The motor of a high-speed vacuum pump is driven through a brittle samarium-cobalt ring on its shaft. Spinning would pull the ring apart unless something holds it together.

What is fixed:
- Magnet: 36.00 mm outside, 28.04 mm bore, 30 mm long, magnetised with two poles across its diameter. It must stay in compression at full speed.
- Speed: 36,000 rpm.
- Motor stator: 40.0 mm bore, with at least 0.4 mm running gap. The field has to cross to it undiminished.
- Rings of 39.2 mm diameter stand against both ends of the magnet, 30 mm apart.
- The whole shaft is ground in one pass afterwards and passes through a 40 mm bearing.
- High vacuum, little cooling.

Quantity: 400 a year.

The magnet needs squeezing by something strong that doesn't short its field, in a 2 mm space that includes the running gap. Titanium grade 5 is non-magnetic and light, and conducts electricity poorly, which limits eddy heating. The sleeve is turned from tube and ground in its bore.

The finished outside is 39.2 mm, level with the neighbouring rings, which leaves the 0.4 mm gap. The bore is 35.92 mm, 0.08 mm smaller than the magnet, so the finished wall is 1.64 mm. A sleeve turned straight to 39.2 mm would have no stock for the grinding with the shaft. It is turned to 39.6 mm, the size that the program builds, which leaves 0.2 mm a side to grind off. The outer corners are broken by 0.3 mm, of which 0.1 mm remains after grinding.

Stress in the sleeve stays below 0.08 / 36 × 114,000 = 253 MPa from the fit, plus about 22 MPa from spinning. That is far under the alloy's strength.

Shared between the two walls by stiffness, the fit compresses the magnet by about 75 MPa. Spinning alone would put some 30 MPa of tension into it (8,300 kg/m³ × 60² m²/s²), so it stays compressed at speed. The length matches the magnet's 30 mm, so no part of it is left unsupported.

The part in OpenSCAD (millimetres):

```openscad
// Magnet sleeve, as turned, before it is ground with the shaft.

$fn = 192;

EDGE = 0.3;  // broken corners of turned pieces
CORE_BORE = 40;
AIR_GAP = 0.4;
MOTOR_T = 30;
MAGNET_D = 36;
SLEEVE_TIGHT = 0.08;  // keeps the magnet in compression at speed
TARGET_D = CORE_BORE - 2 * AIR_GAP;  // finished outside
GRIND_STOCK = 0.2;  // a side, ground off with the whole shaft

// Turned ring with its four corners broken.
module ring(inside, outside, length, edge = EDGE) {
    ri = inside / 2;
    ro = outside / 2;
    rotate_extrude()
        polygon([
            [ri + edge, 0],
            [ro - edge, 0],
            [ro, edge],
            [ro, length - edge],
            [ro - edge, length],
            [ri + edge, length],
            [ri, length - edge],
            [ri, edge]
        ]);
}

ring(MAGNET_D - SLEEVE_TIGHT, TARGET_D + 2 * GRIND_STOCK, MOTOR_T);
```
